In each wheel drive of a robot vacuum, this is the middle gear stage: it takes the motion from one gear and passes it to the axle's gear, slowing it 4 to 1 each time. It turns on a fixed 2 mm steel pin between two faces 11.5 mm apart. Measured from the inboard face, the driving pinion fills 1.5 to 6.2 mm; it has 12 teeth of module 0.6, at 18 mm centre distance. The same gear's wheel, 29.6 mm across, lies inboard of that pinion, up to 1.5 mm, and comes within 3.2 mm of the pin's axis. The axle's gear fills 6.5 to 11.5 mm and has 48 teeth of module 0.7, at 21 mm on the opposite side. Both mating gears are PA6. The outboard face is a small boss, 3.6 mm across. The axle's peak torque is 0.5 N m and its speed 80 rpm. Two per robot make 600,000 a year.

The centre distances fix the teeth: 48 of module 0.6 on the wheel and 12 of module 0.7 on the pinion. I mould both as one piece in acetal, which slides well against its PA6 partners and needs no joint between wheel and pinion.

The pinion is the weak place. 0.5 N m at the axle gear's pitch radius of 16.8 mm is 30 N. Over 4.9 mm of shared face, with a form factor of about 0.3, the root sees 30 / (4.9 x 0.7 x 0.3) = 29 MPa, about half of what acetal stands. Twelve teeth would be undercut, so the pinion's profile is shifted outward by 0.3 module and the wheel's inward by the same. Acetal cracks first in sharp corners, which the 29 MPa leaves out, so the pinion's teeth meet the root in a radius of 0.2 mm. With it the stress peaks at about 1.4 x 29 = 41 MPa, two thirds of what acetal stands; the axle gear's teeth stop 0.2 mm short of the root, so there is room for it.

The wheel is 4 mm wide, with a web of 1.8 mm between rim and hub, so that it cools evenly and stays round. The bore is 2.2 mm. Overall length is 11.3 mm, which leaves 0.2 mm of end play.

The model, in FreeCAD:

```python
"""Second gear. z points outboard, and the inboard face that it runs against lies at z = 4."""

import math
import FreeCAD as App
import Part
from FreeCAD import Vector

DRAFT = 1
PLAY = 0.2  # running play of moulded faces
PIN_D = 2
PIN_BORE = PIN_D + PLAY
SMALL_TEETH, WHEEL_TEETH, FINE, COARSE, SHIFT = 12, 48, 0.6, 0.7, 0.3
TOOTH_ROOT = 0.2  # radius at the roots of the pinion's teeth
LEVELS = [(2.5, 5.5), (6, 10), (10.5, 15.5)]
SECOND_BOSS = 4
CASE_HIGH = 16
THRUST = 0.5


def sin(angle):
    return math.sin(math.radians(angle))


def cos(angle):
    return math.cos(math.radians(angle))


def tan(angle):
    return math.tan(math.radians(angle))


def polar(radius, angle):
    return radius * cos(angle), radius * sin(angle)


def poly(points):
    """A closed outline. A point with four numbers is reached by an arc through the first two."""
    edges = []
    for a, b in zip(points, [*points[1:], points[0]]):
        start, end = Vector(*a[-2:], 0), Vector(*b[-2:], 0)
        if len(b) == 4:
            edges.append(Part.Arc(start, Vector(*b[:2], 0), end).toShape())
        else:
            edges.append(Part.LineSegment(start, end).toShape())
    return Part.Face(Part.Wire(edges))


def toothed(module, teeth, shift=0):
    """Involute teeth of 20 degrees with backlash; one tooth points along x."""
    pitch = module * teeth / 2
    base, tip, root = pitch * cos(20), pitch + module * (0.95 + shift), pitch - module * (1.25 - shift)
    involute = lambda r: math.tan(math.acos(base / r)) - math.acos(base / r)
    half = lambda r: math.degrees((math.pi / 2 + 2 * shift * tan(20) - 0.1) / teeth + involute(pitch) - involute(max(r, base)))
    start = max(base, root)
    middle, points = (start + tip) / 2, []
    for k in range(teeth):
        at = lambda r, side: polar(r, 360 * k / teeth + side * half(r))
        flanks = [at(start, -1), (*at(middle, -1), *at(tip, -1)), at(tip, 1), (*at(middle, 1), *at(start, 1))]
        points += [at(root, -1), *flanks, at(root, 1)] if root < base else flanks
    return poly(points)


def pad(outline, start, end):
    """Extrudes an outline from one height to another."""
    return outline.translated(Vector(0, 0, start)).extrude(Vector(0, 0, end - start))


def pockets(wheel, hub, rim, low, high, web=1.8):
    """Leaves a web in the middle of a wheel."""
    depth = (high - low - web) / 2
    for face, way in ((low, 1), (high, -1)):
        base, axis = Vector(0, 0, face), Vector(0, 0, way)
        outer = Part.makeCone(rim, rim - 0.1, depth, base, axis)
        inner = Part.makeCone(hub, hub + 0.1, depth, base, axis)
        wheel = wheel.cut(outer.cut(inner))
    return wheel


(low, high), top = LEVELS[1], CASE_HIGH - THRUST - 0.1

pinion = pad(toothed(COARSE, SMALL_TEETH, SHIFT), high, top)
upright = [e for e in pinion.Edges if e.BoundBox.ZLength > (top - high) / 2]
upright.sort(key=lambda e: math.hypot(e.CenterOfMass.x, e.CenterOfMass.y))
pinion = pinion.makeFillet(TOOTH_ROOT, upright[:2 * SMALL_TEETH])  # the innermost corners, two to a tooth

gear = pad(toothed(FINE, WHEEL_TEETH, -SHIFT), low, high)
gear = pockets(gear, 5.4, 11.6, low, high)

length = low - (SECOND_BOSS + 0.1)
boss = Part.makeCone(2.4, 2.4 - length * tan(DRAFT), length, Vector(0, 0, low), Vector(0, 0, -1))
gear = gear.fuse(pinion).fuse(boss).removeSplitter()
gear = gear.cut(Part.makeCylinder(PIN_BORE / 2, CASE_HIGH))

result = gear
Part.show(result)
```
